The joint between a servo motor's rear bracket and its plastic encoder cover must keep out water to IP67, and oil mist as well. Round the axis the bracket has a 36.3 mm spigot, 2 mm high; the cover stands on it with its corners, which leaves a gap of 0.9 mm inside 21.9 mm radius, and its mouth is a rounded octagon 36.4 mm across flats. Both parts are 40 mm square, cut back to a 3 mm radius round the points (16.3, 16.3) and (−16.3, −16.3), and two M3 screws at (−16.4, 13.3) and (16.4, −13.3) pull them together; 100,000 gaskets are needed a year. The bracket is cast with draft: at this joint its sides and cut-backs stand 0.26 mm further in, all but its machined top (+Y).

Only two screws close this joint, so squeezing a whole flat gasket would take more force than they can spread evenly. The gasket's body is therefore 0.9 mm thick and just fills the gap. Sealing is left to a bead 0.9 mm wide and 0.3 mm high, which is pressed flat. That squeezes the rubber there by 0.3 of 1.2 mm, a quarter. The cover's corners stop on the bracket, so the squeeze doesn't depend on screw torque.

The bead follows the cover's octagonal mouth and passes inside both screws, so their holes need no seals of their own. The gasket's 36.3 mm opening fits round the spigot, which locates it and stops it from creeping inward. Its outer edge stays 0.3 mm inside the cover's flat sides and the bracket's top, and 0.04 mm inside the bracket's other three sides. In the two cut-backs it is flush with the cover and overhangs the bracket by 0.26 mm; the bead lies further in, with the bracket's face under its whole width.

NBR stands the oil. A bead can't be die cut from sheet, so the gasket is compression moulded.

CAD program (build123d, mm):

```python
"""Cover gasket."""

import math
from build123d import *

SIZE = 40
HALF = SIZE / 2
CORNER_R = 3
REAR_RELIEF = (3, 0)
TIE = (-16.4, 13.3)
TIE_HOLE = 3.2
MOUNT_CIRCLE = 46
MOUNT = MOUNT_CIRCLE / 2 * math.cos(math.radians(45))
SPIGOT_OD = 36.3
COVER_WALL = 1.8
GASKET_GAP, GASKET_R = 0.9, 21.8
BEAD_W, BEAD_H = 0.9, 0.3  # the bead's foot, and the height that is pressed flat


def polar(r, angle):
    return (r * math.cos(math.radians(angle)), r * math.sin(math.radians(angle)))


def both(x, y):
    return [(x, y), (-x, -y)]


def lean(height, angle):
    return height * math.tan(math.radians(angle))


TIES = both(*TIE)


def rounded_corner(before, corner, after):
    """Start, middle and end of the arc that rounds a corner (x, y, radius); a sharp corner (x, y) gives itself."""
    at = Vector(*corner[:2])
    if len(corner) == 2:
        return [at]
    a, b = ((Vector(*p[:2]) - at).normalized() for p in (before, after))
    half, radius = math.acos(a.dot(b)) / 2, corner[2]
    return [at + a * radius / math.tan(half), at + (a + b).normalized() * (radius / math.sin(half) - radius), at + b * radius / math.tan(half)]


def outline(points, plane=Plane.XY):
    """A face through (x, y) or (x, y, corner radius)."""
    if sum(a[0] * b[1] - a[1] * b[0] for a, b in zip(points, [*points[1:], points[0]])) < 0:
        points = points[::-1]
    corners = [rounded_corner(points[k - 2], points[k - 1], p) for k, p in enumerate(points)]
    with BuildSketch(plane) as face:
        with BuildLine():
            for k, corner in enumerate(corners):
                Line(corners[k - 1][-1], corner[0])
                if len(corner) == 3:
                    ThreePointArc(*corner)
        make_face()
    return face.sketch


def body_corners(relief, corner=CORNER_R, half=HALF, top=0.0):
    """The square section, cut back round (MOUNT, MOUNT) and (-MOUNT, -MOUNT); top: what is added to the upper side, here nothing."""
    radius, flare = relief
    root = MOUNT - radius / sum(polar(1, flare))
    edge = root - lean(half - root, flare)
    side = [(half, edge, 0.8), (root, root, radius), (edge, half, 0.8), (-half, half, corner)]
    return [(x, y + top * (y == half), r) for x, y, r in side] + [(-x, -y, r) for x, y, r in side]


def cover_mouth(grown=0.0):
    with BuildSketch() as eight:
        RegularPolygon(HALF - COVER_WALL + grown, 8, major_radius=False, rotation=22.5)
        fillet(eight.vertices(), 3 + grown)
    return eight.sketch


def bead(enclosed):
    """A gasket's sealing bead, free, round the face that it encloses."""
    with BuildPart() as ridge:
        with BuildSketch(Plane.XY.offset(GASKET_GAP)):
            add(enclosed)
            offset(amount=BEAD_W)
        extrude(amount=BEAD_H, taper=30)
        extrude(Pos(0, 0, GASKET_GAP) * enclosed, BEAD_H, taper=-30, mode=Mode.SUBTRACT)
    return ridge.part


with BuildPart() as gasket:
    with BuildSketch():
        add(outline(body_corners(REAR_RELIEF, half=HALF - 0.3)))
        Circle(GASKET_R, mode=Mode.INTERSECT)
        Circle(SPIGOT_OD / 2, mode=Mode.SUBTRACT)
        with Locations(*TIES):
            Circle(TIE_HOLE / 2, mode=Mode.SUBTRACT)
    extrude(amount=GASKET_GAP)
    add(bead(cover_mouth(0.15)))

result = gasket.part
```
